When a rear wheel of this small vehicle hits a bump, its axle housing must land on a rubber buffer before anything else touches. The buffer is too short to reach from the frame rail alone. Fill the gap.

- Datum: the rail's flat underside. The buffer's free face must be 44 mm below it.
- Buffer: 25 mm diameter, 15 mm high, with an M6 stud 37 mm long.
- The stud screws into a nut in the rail's slot. The slot is 8.2 mm wide and 9 mm deep, and the nut's thread ends 6.2 mm inside the rail.
- Load: 350 N from the wheel, taken three times for knocks, so 1,050 N straight up.
- Sand, water and sun.
- Two per vehicle, 20 a year.

The length follows from the stop's position: 44 - 15 = 29 mm. The stud then reaches 37 - 29 = 8 mm into the rail, past the end of the nut's 6.2 mm, so all its thread is used. The stud's end stays 9 - 8 = 1 mm clear of the slot's floor, so it can pull the spacer tight.

I make the spacer 25 mm across, like the buffer. The rubber is supported over its whole face, and the other end bridges the 8.2 mm slot with about 8 mm on each side. The 6.6 mm bore clears the M6 stud.

At 1,050 N the ring's 457 mm² sees 2.3 MPa, so strength does not choose the material. 6061 is light, does not rust and turns quickly from bar. Both ends are faced square, so the buffer stands straight. 0.5 mm chamfers take off the sharp edges.

The part in CadQuery (millimetres):

```python
"""Bump spacer."""

import cadquery as cq

BUMP_STOP = 44
BUFFER = 15

outside, bore, long = 25, 6.6, BUMP_STOP - BUFFER
edge = 0.5  # lead-in at each outer corner

spacer = (
    cq.Workplane("XY")
    .circle(outside / 2)
    .circle(bore / 2)
    .extrude(long)
    .faces("|Z")
    .edges()
    .chamfer(edge)
)

result = spacer
```
